- Four soft keys in one piece for a mower's control panel. The mat also keeps rain out of the key openings.
- Datum: top of the keypad's circuit board, midway along the row of keys; y along the row.
- Switches: on the board at y ±9 and ±27, 4.3 mm high, pressed from above.
- Panel: underside 8 mm above the board, 2.2 mm thick, with a round opening of 11.6 mm over each switch. Board and panel are screwed together with the mat between them. The board is 1.6 mm thick, 92 mm across the row and 82 mm along it, and has four screws at y ±36: two 12 mm to one side of the row, two 70 mm to the other.
- Room: screw bosses, 6.4 mm thick, stand 12 mm to one side of the row at y ±36; a display begins 25 mm away on the other side.
- Motion: about 0.5 mm, by a finger, perhaps with wet gloves.
- Rain, sun through the openings, frost; 30,000 a year.

Screwing the board to the panel gives a clamping force for free, so the mat seals by being too tall. Its skirt measures 8.5 mm in a space of 8 mm, and the squeeze presses it against panel and board all round. The skirt is 2.4 mm thick, so that it is pressed together and doesn't fold.

The board's four screws set a limit to that squeeze. A skirt of 9 mm in silicone of about 2 MPa would press with 0.22 MPa on 395 mm², or some 90 N. Between screws 72 mm apart the board would bow by at least 0.4 mm, even if its whole width helped, and the two inner keys would have to travel about 0.9 mm instead of 0.5 mm.

So the skirt is only 0.5 mm too tall, and the silicone is soft, about 1 MPa. That gives 0.5 / 8.5 × 1 MPa = 0.06 MPa, or some 23 N. The board then bows by 0.1 mm if its whole width helps, and by 0.2 mm if only half does. In the middle at least 0.3 mm of squeeze is left, which still presses with over 0.03 MPa, as much as 3 m of water.

The outline is 17.2 × 72.2 mm and just passes the screw bosses.

Each key is a slightly tapered stud, 10.6 mm across at its top, and stands 1.5 mm proud of the panel so that a glove finds it. It hangs on a web of 0.8 mm, which gives way under a finger. Under it a pin ends 0.2 mm above the switch, so a key at rest doesn't press. The two inner pins are drawn 0.1 mm longer, as the board bows away from them: their keys travel 0.5 to 0.6 mm. The pins are 6 mm thick, because in silicone this soft a pin of 4 mm would itself give too much under the finger.

Silicone stays soft in frost and stands sun; the grade is 30 Shore A. The mat is pressed and cured in one piece, parted at its foot.

The part in OpenSCAD (millimetres):

```openscad
// Key mat. The keypad board squeezes its skirt, and so seals it against the panel.
//
// Z is up. The datum on top of the board lies at x -174, y 0, z 230.8; the skirt is drawn unsqueezed, 0.5 mm into the board.

$fn = 96;

THIN = 2.2;
KEY_SQUEEZE = 0.5;  // more would bow the board
ISLAND_Z = 241;
KEY_X = -174;
KEY_YS = [-27, -9, 9, 27];
KEY_SWITCH_H = 4.3;
KEY_GAPS = [0.2, 0.1, 0.1, 0.2];  // from pin to switch: the board bows away from the inner keys
KEYPAD_Z = 229.2;

top = ISLAND_Z - THIN;
board = KEYPAD_Z + 1.6;
foot = board - KEY_SQUEEZE;
eps = 0.01;

// The mat's rounded outline, set in by inset.
module outline(inset = 0) {
    r = 4 - inset;
    translate([KEY_X, 0])
        offset(r = r)
            square([2 * (8.6 - inset - r), 2 * (36.1 - inset - r)], center = true);
}

// A round boss or core pin along Z that measures d at its tip.
module post(x, y, root, tip, d, draft) {
    h = abs(tip - root);
    translate([x, y, root])
        mirror([0, 0, tip < root ? 1 : 0])
            cylinder(h = h, d1 = d + 2 * h * tan(draft), d2 = d);
}

union() {
    difference() {
        union() {
            translate([0, 0, foot])
                linear_extrude(top - foot)
                    outline();
            for (y = KEY_YS)
                post(KEY_X, y, top - eps, ISLAND_Z + 1.5, 10.6, 3);
        }
        translate([0, 0, foot - eps])
            linear_extrude(top - 0.8 - foot + eps)
                outline(2.4);
    }
    for (i = [0 : len(KEY_YS) - 1])
        post(KEY_X, KEY_YS[i], top - eps, board + KEY_SWITCH_H + KEY_GAPS[i], 6, 3);
}
```
